- Keeps drips and a shower out of a robot's electronics housing, between a removable roof hatch and the frame beneath it.
- Datum: centre of the housing, x across, y to the rear.
- Hatch: 1.2 mm steel sheet, 368 mm wide, from y = 89 to 260, rear corners of radius 90.
- Frame opening: 330 mm wide, from y = 102 to 241, corners of radius 8 in front and 71 at the rear, and it must stay clear for hands.
- Six M3 screws pass through at (±58, 95.5), (±173, 112) and (±80, 249), into threads that run right through the frame.
- The gap between hatch and frame is 1 mm when closed.
- The hatch comes off for service, and the seal must come off with it in one piece.
- 120 a year.

Thin sheet held by six M3 screws bows if the seal pushes back hard, so this one has to be soft. Closed-cell foam is soft and does not soak up water. I cut it 1.5 mm thick; the 1 mm gap squeezes it by a third.

It follows the hatch's edge outside and the frame's opening inside, which makes a band 13 mm wide in front and about 19 mm elsewhere. The screws pass through the band in 3.4 mm holes. Even at the narrow front edge that leaves 4.8 mm of foam on each side of a hole, so water that gets in at a screw cannot spread sideways to the opening. It can still creep down the thread into the housing, and the foam does not stop that: each screw needs a sealing washer under its head before the hatch keeps out a shower.

A laser cuts outline, opening and holes in one go from sheet, without a die. The ring is bonded to the hatch, so it lifts off with it.

The part in FreeCAD (millimetres):

```python
"""Hatch gasket."""

import FreeCAD as App
import Part
from FreeCAD import Vector

CLEAR = {3: 3.4, 4: 4.5, 5: 5.5, 6: 6.6, 8: 9.0}  # ISO 273, medium
FOAM_T = 1.5
HOUSING_W = 368
HOUSING_L = 520
HOUSING_R = 90
HOUSING_T = 1.21
HATCH_Y = 88
HATCH_GAP = 1
HATCH_FRAME_W = 18
HATCH_FRAME_Y = 84
HATCH_SCREWS = [(s * x, y) for x, y in ((58, 95.5), (173, 112), (80, 249)) for s in (-1, 1)]


def upright_edges(shape, y):
    return [
        e for e in shape.Edges
        if abs(e.CenterOfMass.z - FOAM_T / 2) < 1e-4 and abs(e.CenterOfMass.y - y) < 1e-4
    ]


def housing_end(y, inset=0.0):
    """The housing's outline from y to its +y end, as thick as the foam."""
    x = HOUSING_W / 2 - inset
    end = HOUSING_L / 2 - inset
    block = Part.makeBox(2 * x, end - y, FOAM_T, Vector(-x, y, 0))
    return block.makeFillet(HOUSING_R - inset, upright_edges(block, end))


def hatch_outline():
    outline = housing_end(HATCH_Y + HATCH_GAP)
    holes = [Part.makeCylinder(CLEAR[3] / 2, FOAM_T + 2, Vector(x, y, -1)) for x, y in HATCH_SCREWS]
    return outline.cut(holes)


def hatch_opening():
    y = HATCH_FRAME_Y + HATCH_FRAME_W
    opening = housing_end(y, HOUSING_T + HATCH_FRAME_W)
    return opening.makeFillet(8, upright_edges(opening, y))


gasket = hatch_outline().cut(hatch_opening())

result = gasket
Part.show(result)
```
